- Output flange of a robot's last axis, to which tools are bolted.
- Tool side, datum z = 0: ISO 9409-1-31.5-4-M5. That means a 40 mm pilot, a 20 mm recess, four M5 on a 31.5 mm circle and a 5 mm pin hole on the same circle, midway between two threads.
- Drive side: the reducer's output is 35 mm across, with its face 10.5 mm behind the tool face. It stands 2.5 mm proud of the fixed housing and has eight threads on a 28 mm circle, made to the size that you choose.
- Screws to the drive are put in from the tool side, and must lie below the tool face.
- Peak torque 12 N m; payload 3 kg.
- In the open above drinks; tools are changed often.
- Number needed: 400 a year.

Twelve screws and a pin share a ring between the 20 mm recess and the 40 mm edge, and that decides the details.

- **Drive screws:** M2.5 in 5 mm counterbores, turned 22.5° from pin and M5 threads. About 1 mm of metal remains between neighbours. M3 heads need 6 mm counterbores, which would leave half that. At 12 N m each of the eight carries 12 / 0.014 / 8 = 107 N.
- **Counterbores:** 6 mm deep, so the heads lie well below the face and 4.5 mm of metal stays under them.
- **Back:** a 2 mm lip centres the flange on the 35 mm output and stays 0.5 mm off the fixed housing.
- **Recess:** 6 mm deep, with a 12 mm hole behind it.

Stainless 303 stands splashes without paint, which would spoil the fits, and its threads last through tool changes if the tool's screws, which are stainless too, are brushed clean and get fresh food-grade thread locker of medium strength each time. It greases them as they go in, and then keeps them from working loose, which paste would not. Dry, they can seize in the flange. It is turned from bar, drilled and passivated.

The part in FreeCAD (millimetres):

```python
"""Tool flange."""

import math
import FreeCAD as App
import Part
from FreeCAD import Vector

FLANGE_X = 80
LEAD = 0.5
CLEAR = {2.5: 2.9, 3: 3.4, 4: 4.5, 5: 5.5, 8: 9}
SINK = {2.5: 5, 3: 6, 4: 8, 5: 9.5, 8: 15}
PIN_D = 5
NOSE_END = 42
ADAPTER_T = 5.5
FLANGE_D, FLANGE_PCD, FLANGE_RECESS, FLANGE_PIN_DEPTH = 40, 31.5, (20, 6), 7  # ISO 9409-1-31.5-4-M5
GEAR_14 = dict(n=8, length=22, out=35, out_pcd=28, out_n=8, out_m=3)
GEAR_J6 = dict(GEAR_14, out_m=2.5)
J6_X = NOSE_END + ADAPTER_T + GEAR_14["length"]


def turned(angle, r=1):
    return Vector(r * math.cos(math.radians(angle)), r * math.sin(math.radians(angle)), 0)


def circle_of(pcd, count, start=0):
    return [turned(start + k * 360 / count, pcd / 2) for k in range(count)]


def chamfered(profile):
    """The corners (diameter, z) of a turned profile as points on XZ; a third number chamfers that corner."""
    points, out = [Vector(d / 2, 0, z) for d, z, *_ in profile], []
    for k, (point, (_, _, *size)) in enumerate(zip(points, profile)):
        near = (points[k - 1], points[(k + 1) % len(points)])
        out += [point + (other - point).normalize() * size[0] for other in near] if size else [point]
    return out


def revolved(profile):
    points = chamfered(profile)
    face = Part.Face(Part.makePolygon(points + points[:1]))
    return face.revolve(Vector(0, 0, 0), Vector(0, 0, 1), 360)


def drilled(places, d, depth):
    """Round holes that go depth into the top face at each place."""
    return [Part.makeCylinder(d / 2, depth, place - Vector(0, 0, depth)) for place in places]


def reamed(places, d, depth, lead=0.3):
    """Blind reamed holes with a lead chamfer, drilled 0.6 deeper."""
    tool = revolved([(0, -depth - 0.6), (d - 0.2, -depth - 0.6), (d - 0.2, -depth), (d, -depth),
                     (d, -lead), (d + 2 * lead, 0), (0, 0)])
    return [tool.translated(place) for place in places]


J6_CLOCK = 180 / GEAR_14["n"]
FLANGE_T, FLANGE_SINK = FLANGE_X - J6_X, 6
FLANGE_SCREWS, FLANGE_PIN = circle_of(FLANGE_PCD, 4, 45), circle_of(FLANGE_PCD, 1)
OUTPUT_SCREWS = circle_of(GEAR_14["out_pcd"], GEAR_14["out_n"], J6_CLOCK)
TOOL_FLANGE = [
    (12, -FLANGE_T),
    (GEAR_14["out"], -FLANGE_T),
    (GEAR_14["out"], -FLANGE_T - 2, 0.3),
    (FLANGE_D - 0.02, -FLANGE_T - 2, 0.3),
    (FLANGE_D - 0.02, 0, LEAD),
    (FLANGE_RECESS[0], 0, 0.3),
    (FLANGE_RECESS[0], -FLANGE_RECESS[1]),
    (12, -FLANGE_RECESS[1]),
]
TOOL_FLANGE_HOLES = [
    drilled(OUTPUT_SCREWS, CLEAR[GEAR_J6["out_m"]], FLANGE_T),  # output screws
    drilled(OUTPUT_SCREWS, SINK[GEAR_J6["out_m"]], FLANGE_SINK),  # screw heads
    drilled(FLANGE_SCREWS, 5, FLANGE_T + 2),  # tool screws, threads are plain
    reamed(FLANGE_PIN, PIN_D, FLANGE_PIN_DEPTH),  # pin
]

piece = revolved(TOOL_FLANGE)
for tools in TOOL_FLANGE_HOLES:
    piece = piece.cut(tools)

result = piece.removeSplitter()
Part.show(result)
```
